A half-turn motor module carries a guide rail on its outer rim. This part is that rim.

- Path: s runs 500 mm along a line 20 mm inside the outer face, at 131.5 mm radius, with 72 mm of easing and a 7.4 mm straight at each end.
- Plates lie above and below, 19.1 mm apart. Each has a rib 1.4 mm wide and 0.8 mm high, 2 mm in from the outer face, and 15 M2.5 screws 4.5 mm in, at every 34 mm of s from 12 to 488.
- Windings begin 7.7 mm in.
- End plates occupy the first and last 2.25 mm. Their M2.5 screws sit 3.5 mm in, 5.5 mm above and below the middle.
- Rail, at mid-height: M4 screws at s = 8.3, 75, 158.3, 250, 341.7 and 425, reaching 6.5 mm in; 3 mm dowels at s = 41.7, 208.3, 291.7 and 458.3.
- Load: 300 N down, 39 mm outside the rim.
- It earths the rail and is potted in epoxy; its M4 threads are plugged while that is poured.
- 400 a year.

The hand load makes 300 x 39 = 11.7 N·m. If one M4 screw carried it all, prying about the lower edge 9.55 mm away, it would pull 1.2 kN. I make the bar 7 mm thick, so the screw has 6.5 mm of thread in 6061-T6 and 0.7 mm stays free to the windings.

The bar is milled from plate, since its curvature changes along the path. It stays bare, because it has to conduct to the rail.

Keyways 1.5 mm wide and 1 mm deep run along the top and bottom. They take the plates' ribs, so the moment does not rest on the small screws alone. The M2.5 threads for the plates' screws are 5.2 mm deep. At s = 250 one of them stands directly over an M4 hole, and its drill point stops about 0.9 mm short of it. The dowel holes are reamed 3 mm and set the rail's height; the M4 screws only clamp.

CAD program (build123d, mm):

```python
"""Curved bar.

u runs outward from the outer face, so depths into the bar are negative; z is measured from the middle.
The origin lies midway between the half turn's ends; s starts at x = 133.35, y = 0.
"""

import math
from typing import NamedTuple
from build123d import *

MODULE_L, CURVE_L = 250, 500
OVER_MODULES = 306.7
PATH_U = -20  # middle of the teeth
PATH_HALF = OVER_MODULES / 2 + PATH_U
EASE_ARC, PATH_EASE = 18, (1 / 8, 3 / 8, 5 / 8, 7 / 8)  # each clothoid is four tangent arcs, with these shares of the full curvature
COIL_Z = 22.1 / 2
PLATE_T = 1.5
CORE_Z = COIL_Z - PLATE_T
BAR_U = -7
BAR_KEY_U = -2
KEYWAY_W = 1.5
KEYWAY_H = 1
SEAM = 0.25  # half of the joint between two modules
BAR_TIE_SCREWS = [(-3.5, -5.5), (-3.5, 5.5)]
RIM_SCREW_U = -4.5
RIM_TAP = 5.2
COIL_PITCH = MODULE_L / 15
END_TOOTH_W = 2
BAR_END = SEAM + END_TOOTH_W
RAIL_COILS, LOCK_COILS, CURVE_RAIL_COILS = (2, 6, 12, 15), (23, 26), (0, 4, 9, 14.5, 20, 25)  # screws stand opposite these coils; 14.5 is midway between two
PIN_COILS, CURVE_PIN_COILS = (4, 10), (2, 12, 17, 27)  # dowels in the bars set the rails' height
PIN_D = 3
PIN_IN = 4
PITCH = {2.5: 0.45, 3: 0.5, 4: 0.7, 5: 0.8, 12: 1.75}
UP, DOWN = (0, 0, 1), (0, 0, -1)


class Course:
    """The motor's path through a module: legs of (length, curvature) from a start that heads along +y."""

    def __init__(self, start, legs):
        self.start, self.legs = start, legs
        self.length = sum(length for length, _ in legs)

    def pose(self, s, u=PATH_U):
        (x, y), a, left = self.start, 0, s
        for length, bend in [*(self.legs if s > 0 else []), (math.inf, 0)]:
            run = min(length, left)
            chord = 2 * math.sin(bend * run / 2) / bend if bend else run
            x, y = x - chord * math.sin(a + bend * run / 2), y + chord * math.cos(a + bend * run / 2)
            a, left = a + bend * run, left - run
        return x + (u - PATH_U) * math.cos(a), y + (u - PATH_U) * math.sin(a), math.degrees(a)

    def at(self, s, u=0, z=0):
        """A frame with x outward and y along the path."""
        x, y, a = self.pose(s, u)
        return Location((x, y, z), (0, 0, a))

    def spans(self, s0, s1):
        marks = [sum(length for length, _ in self.legs[:k]) for k in range(1, len(self.legs))]
        marks = [s0, *(m for m in marks if s0 < m < s1), s1]
        return list(zip(marks, marks[1:]))

    def edges(self, u, s0, s1):
        found = []
        for a, b in self.spans(s0, s1):
            p, m, q = (self.pose(s, u) for s in (a, (a + b) / 2, b))
            found.append(Edge.make_three_point_arc(p[:2], m[:2], q[:2]) if q[2] - p[2] > 1e-6 else Edge.make_line(p[:2], q[:2]))
        return found

    def band(self, u0, u1, s0=SEAM, s1=None):
        """The strip between two offsets; it ends as far from the end as it begins from the start."""
        s1 = self.length - s0 if s1 is None else s1
        ends = [Edge.make_line(self.pose(s, u0)[:2], self.pose(s, u1)[:2]) for s in (s0, s1)]
        return upward(Face(Wire([*self.edges(u0, s0, s1), *self.edges(u1, s0, s1), *ends])))

    def inside(self, u, s0=SEAM):
        """All that a curve encloses within one offset."""
        s1 = self.length - s0
        return upward(Face(Wire([*self.edges(u, s0, s1), Edge.make_line(self.pose(s0, u)[:2], self.pose(s1, u)[:2])])))

    def row(self, count, pitch):
        return [self.length / 2 + (k - (count - 1) / 2) * pitch for k in range(count)]

    @property
    def coils(self):
        return self.row(round(self.length / COIL_PITCH), COIL_PITCH)

    @property
    def teeth(self):
        return self.row(2 * len(self.coils) - 1, COIL_PITCH / 2)


def half_turn(shares, centre=None):
    """A straight lead, easing arcs, an arc and the same backwards. Gives the course, its radius and its centre's y."""
    radius = PATH_HALF
    for _ in range(12):
        easing = [(EASE_ARC, share / radius) for share in shares]
        bend = Course((PATH_HALF, 0), [*easing, (math.pi * radius - 2 * EASE_ARC * sum(shares), 1 / radius), *easing[::-1]])
        x, depth, _ = bend.pose(bend.length / 2)
        radius += x
    lead = (CURVE_L - bend.length) / 2 if centre is None else centre - (depth - radius)
    return Course(bend.start, [(lead, 0), *bend.legs, (lead, 0)]), radius, lead + depth - radius


CURVE, CURVE_R, CURVE_CENTRE = half_turn(PATH_EASE)


def upward(face):
    return face if face.normal_at().Z > 0 else -face


def section(points, y=0):
    """A sketch across the path, from (u, z) points."""
    return Face(Wire.make_polygon([(u, y, z) for u, z in points]))


def rounded(face, radius, corners=None):
    """The sketch with all its corners rounded, or those nearest the given points."""
    return face.fillet_2d(radius, [face.vertices().sort_by_distance(c)[0] for c in corners] if corners else face.vertices())


def slab(sketches, z0, z1, mode=Mode.ADD):
    """Extrudes sketches of the plan between two heights."""
    extrude([Pos(0, 0, z0) * s for s in (sketches if isinstance(sketches, list) else [sketches])], z1 - z0, dir=UP, mode=mode)


def way(place, direction):
    """A direction of a frame, as seen from outside it."""
    return tuple(round(v, 6) + 0.0 for v in (place * Pos(*direction)).position - place.position)


def point(place, *local):
    return tuple((place * Pos(*local)).position)


class Bore(NamedTuple):
    """A hole: "drill", "flat" (a counterbore), "sink", "ream" or "tap". depth is what is usable; the drill goes on by spare."""
    at: tuple
    along: tuple
    d: float
    depth: float
    kind: str = "drill"
    fine: float = 0

    @property
    def pitch(self):
        return self.fine or PITCH[self.d]

    @property
    def core(self):
        return round(self.d - self.pitch, 2) if self.kind == "tap" else self.d - 0.2 * (self.kind == "ream")

    @property
    def spare(self):
        return round(1.7 * self.pitch, 1) if self.kind == "tap" else 0.6 * (self.kind == "ream")

    @property
    def tip(self):
        return {"flat": 0, "sink": 0.5}.get(self.kind, 0.3) * self.core

    def placed(self, place):
        return self._replace(at=point(place, *self.at), along=way(place, self.along))


def drill(bores):
    tools = []
    for b in bores:
        end = b.depth + b.spare
        full = b.depth if b.kind == "tap" else end
        outline = [(0, 0), (b.d / 2, 0), (b.d / 2, full), (b.core / 2, full), (b.core / 2, end), (0, end + b.tip)]
        tools.append(Plane(b.at, z_dir=b.along).location * Solid.revolve(section(list(dict.fromkeys(outline))), 360, Axis.Z))
    add(tools, mode=Mode.SUBTRACT)


def both_sides(bores):
    """Holes from above, and the same from below."""
    return [*bores, *(b._replace(at=(*b.at[:2], -b.at[2]), along=(*b.along[:2], -b.along[2])) for b in bores)]


def rim_screws(course):
    return [course.pose(s, RIM_SCREW_U)[:2] for s in (course.row(15, 34) if course is CURVE else course.row(8, MODULE_L / 8))]


def end_taps(course, end, spots, d, depth):
    """Threads in both end faces, from (u, z) spots."""
    return [Bore((u, 0, z), (0, k, 0), d, depth, "tap").placed(course.at(s)) for s, k in ((end, 1), (course.length - end, -1)) for u, z in spots]


def cut_keyways(course, u, start=0, depth=KEYWAY_H):
    """Above and below; one that stops short of the ends is rounded there."""
    lane = course.band(u - KEYWAY_W / 2, u + KEYWAY_W / 2, start)
    if start:
        lane = rounded(lane, 0.7)
    slab(lane, CORE_Z - depth, CORE_Z, Mode.SUBTRACT)
    slab(lane, -CORE_Z, depth - CORE_Z, Mode.SUBTRACT)


def coil_s(index):
    return (index + 0.5) * COIL_PITCH


def pin_marks(course):
    return [course.at(coil_s(k)) for k in (CURVE_PIN_COILS if course is CURVE else PIN_COILS)]


def bar_bores(course):
    coils = CURVE_RAIL_COILS if course is CURVE else sorted({k % len(course.coils) for k in RAIL_COILS + LOCK_COILS})
    return [*both_sides([Bore((*p, CORE_Z), DOWN, 2.5, RIM_TAP, "tap") for p in rim_screws(course)]), *end_taps(course, BAR_END, BAR_TIE_SCREWS, 2.5, 5.5),
            *(Bore((0, 0, 0), (-1, 0, 0), PIN_D, PIN_IN, "ream").placed(mark) for mark in pin_marks(course)),
            *(Bore((0, 0, 0), (-1, 0, 0), 4, 2 - BAR_U, "tap").placed(course.at(coil_s(k))) for k in coils)]


course = CURVE

with BuildPart() as bar:
    slab(course.band(BAR_U, 0, BAR_END), -CORE_Z, CORE_Z)
    cut_keyways(course, BAR_KEY_U)
    drill(bar_bores(course))

result = bar.part
```
